- Protects the windows of a drone's camera in its transport case, and comes off before flight with two fingers.
- It fits a sunk panel in the camera's front: a round-ended recess 83 x 33 mm and 1.6 mm deep. Measure from the recess's floor and its centre.
- Over the middle 40 mm, the two long walls lean in toward the mouth by 30 degrees. They are 33 mm apart at the mouth and wider below.
- The windows lie below the recess's floor and must not be touched.
- It must hold when the case is shaken, without scratching the anodised front.
- Nothing limits its height in front of the camera.
- 120 a year.

The leaning walls offer an undercut, so the cap can snap in without a strap or a magnet. PA12 is springy and softer than the anodised front. Printing it from powder needs no tool for the hooked shape.

The cap is a tray of 82 x 32.6 mm with a 1.5 mm face and rim. It has 0.5 mm of play at each end and 0.2 mm at each side. Two chamfered nibs stand out by 0.7 mm, one on each long side. Their tips lie 17.0 mm from the centre line, where the recess's mouth is at 16.5, so each catches by 0.5 mm.

Behind each nib a slit 28 mm long frees a strip of the rim, which bends like a spring. Finger pads stand on these strips; pinching them together draws the nibs in. A cranked rib runs from one long side of the tray and stops 5.8 mm short of the other, so that the strip there stays free. The flat face rests on the recess's floor and so stays off the windows.

CAD program (build123d, mm):

```python
"""Lens cap."""

import math
from build123d import *

LENS_CAP = (82, 32.6, 5)
CLIP_NIB = (0.7, 0.9)
CLIP_SLIT = 28
ADD = Mode.ADD
CUT = Mode.SUBTRACT


def sin(angle):
    return math.sin(math.radians(angle))


def tan(angle):
    return math.tan(math.radians(angle))


def outline(corners):
    """A sketch through corners (x, y) or (x, y, radius)."""
    points, ends = [Vector(c[0], c[1]) for c in corners], []
    for k, corner in enumerate(corners):
        here = points[k]
        back, on = (points[k - 1] - here).normalized(), (points[(k + 1) % len(points)] - here).normalized()
        radius, half = corner[2] if len(corner) > 2 else 0, back.get_angle(on) / 2
        if radius:
            ends.append((here + back * radius / tan(half), here + (back + on).normalized() * radius * (1 / sin(half) - 1), here + on * radius / tan(half)))
        else:
            ends.append((here,))
    edges = [Edge.make_three_point_arc(*e) for e in ends if len(e) == 3]
    edges += [Edge.make_line(a[-1], b[0]) for a, b in zip(ends, ends[1:] + ends[:1]) if (a[-1] - b[0]).length > 1e-6]
    return Face(Wire(edges))


def rounded(width, length, radius, x=0, y=0):
    return outline([(x + a * width / 2, y + b * length / 2, radius) for a, b in ((-1, -1), (1, -1), (1, 1), (-1, 1))])


def slot(width, length, x=0, y=0):
    return rounded(width, length, min(width, length) / 2, x, y)


def prism(sketch, low, high, plane=Plane.XY, mode=ADD):
    extrude(plane.offset(low) * sketch, amount=high - low, dir=plane.z_dir, mode=mode)


def block(x0, x1, y0, y1, z0, z1, mode=ADD):
    with Locations(((x0 + x1) / 2, (y0 + y1) / 2, (z0 + z1) / 2)):
        Box(abs(x1 - x0), abs(y1 - y0), abs(z1 - z0), mode=mode)


(length, width, height), (out, rise), wall = LENS_CAP, CLIP_NIB, 1.5
half, rib = width / 2, [(11.3, 9), (11.3, 0, 8), (18.3, -7, 6.5), (18.3, -15.5), (19.8, -15.5), (19.8, -6.4, 8), (12.8, 0.6, 6.5), (12.8, 9)]
with BuildPart() as cap:
    prism(slot(length, width), 0, height - 1)
    prism(slot(length - 2 * wall, width - 2 * wall), wall, height, mode=CUT)
    prism(outline(rib), wall, height - 1)
    for x, side in ((4, 1), (-12, -1)):  # finger clips; each springs a chamfered nib under the wall of the bezel's sunk panel
        block(x - CLIP_SLIT / 2, x + CLIP_SLIT / 2, side * (half - wall - 0.9), side * (half - wall), 0, wall, CUT)
        prism(outline([(side * half, 0), (side * (half + out), rise), (side * half, rise + out)]), x - 3, x + 3, Plane.YZ)
        block(x - 3, x + 3, side * (half - 3), side * (half - 1), 2.2, height)
        block(x - 5, x + 5, side * (half - 8), side * (half - 2.5), 2.2, height)
        block(x - 3, x + 3, side * (half - 5), side * (half - 3.5), height, 2 * height)

result = cap.part
```
